Cable lugs are bolted to a switch's copper bars from the front, where only the bolt can be reached. We need the threaded part behind the bar.

- Bar: 6 mm thick, 30 mm wide, with a 13.3 mm hole. A slot 5.5 mm wide runs lengthwise through that hole.
- Bolt: M10 x 25, class 8.8. At 50 N m it pulls with 50 / (0.2 x 0.010) = 25 kN. Between its head and the bar lie a 1.6 mm washer and up to 12 mm of conductors.
- Plastic case behind the bar: a room 25.4 mm square and 3.4 mm deep, then one 18.8 mm wide and 16.4 mm high, down to 8.8 mm from the bar. The bolt's tip has room beyond.

Nobody can hold the part with a spanner. Air reaches 70 °C, and the joint must stay tight under 630 A. Each switch has twelve terminals, which makes 36,000 a year.

With two thick conductors the bolt reaches only 25 - 1.6 - 12 = 11.4 mm past the bar's face, and the bar takes 6 mm of that. An ordinary nut behind it would get 5.4 mm of thread. I therefore add a collar, 13 mm across and 5 mm long, that carries the thread forward into the bar's hole. The bolt now engages 10.4 mm.

The collar's wall is thin, with 54 mm². Even if it took all 25 kN, that would be 461 MPa, which the steel bears once hardened to class 10.

A 25 mm flange spreads the load on the copper. Less hole and slot it bears on 290 mm², so 87 MPa. A 16 mm hexagon alone would press with over 300 MPa and sink in.

That hexagon, 16 mm across flats, sits in the 16.4 mm high pocket and can't turn. The part is upset from 23MnB4 wire, which suits this stepped shape and the number needed, then pierced, tapped, hardened and zinc-plated.

The model, in CadQuery:

```python
"""Terminal nut. Its flange spreads the bolt's 25 kN over 290 mm2 of the bar.
Its collar carries the thread up through the bar; hardened to class 10, its wall would bear that load alone."""

import math

import cadquery as cq

BOLT = 10
NUT_FLATS, NUT_H, NUT_COLLAR, NUT_FLANGE = 16, 8.4, (13, 5), (25, 3)

result = (
    cq.Workplane("XY", origin=(0, 0, -NUT_H))
    .polygon(6, NUT_FLATS / math.cos(math.pi / 6))
    .extrude(NUT_H - NUT_FLANGE[1])
    .faces(">Z").workplane()
    .circle(NUT_FLANGE[0] / 2)
    .extrude(NUT_FLANGE[1])
    .faces(">Z").workplane()
    .circle(NUT_COLLAR[0] / 2)
    .extrude(NUT_COLLAR[1])
    .faces(">Z").workplane()
    .hole(BOLT)
)
```
